A 6 mm control cable runs along the top of a drone's 80 mm rotor arm, out of the body and into the rotor's wash, and needs protection there.

Distances are along the arm from the gearbox centre at its root. The body's side wall is at about 400 mm. The cable comes down to the arm at 338 mm and leaves it again at 1,005 mm. Clips on the arm, 16 mm long, sit at 480, 770 and 970 mm, and a block that holds the rotor duct bridges the cable's path from 540 to 596 mm. All leave a passage 12.3 mm wide, lying on the arm. The clips are glued to the arm and to what they hold; the block is not glued to it. Blades pass overhead 150 times a second. Quantity: 48 a year, for outdoor use.

The passages take a 12 mm tube. With a 1 mm wall its 10 mm bore lets a 6 mm cable slide through easily.

The longest stretch between clips is 290 mm. Over that length, taken as hinged at the clips, the tube with its cable rings at about 300 Hz, twice the 150 Hz at which the blades pass. The wash has a weaker beat at that pitch too, and others at 450 and 600 Hz, towards which the glued clips raise the tube's own, so whether it hums is to be tested.

It starts at 360 mm, inside the body wall, and ends at 990 mm, just past the last clip. That leaves the cable 22 mm and 15 mm free to start its bends at the two ends.

It is stock 6061 tube, sawn square to 630 mm, with no holes. The glue in the clips holds it.

Both bore edges are deburred and rounded to 0.5 mm, half the wall, before the tube is fitted. Left sharp from the saw, they would chafe through the cable's sheath where it comes out and bends, as the arm shakes.

The model, in CadQuery:

```python
"""Conduit. Drawn upright: z is the distance along the arm from the gearbox centre, and x = y = 0 is the tube's own axis, 46 mm above the arm's."""

import cadquery as cq

CONDUIT_D = 12
CONDUIT_WALL = 1
CONDUIT_SPAN = (360, 990)
CONDUIT_EDGE = 0.5  # rounding of both bore edges, where the cable comes out and bends


def tube(d, wall, low, high):
    return cq.Workplane("XY", origin=(0, 0, low)).circle(d / 2).circle(d / 2 - wall).extrude(high - low)


conduit = tube(CONDUIT_D, CONDUIT_WALL, *CONDUIT_SPAN)
result = conduit.edges("%CIRCLE").edges(cq.selectors.RadiusNthSelector(0)).fillet(CONDUIT_EDGE)  # the smallest circles are the bore's
```
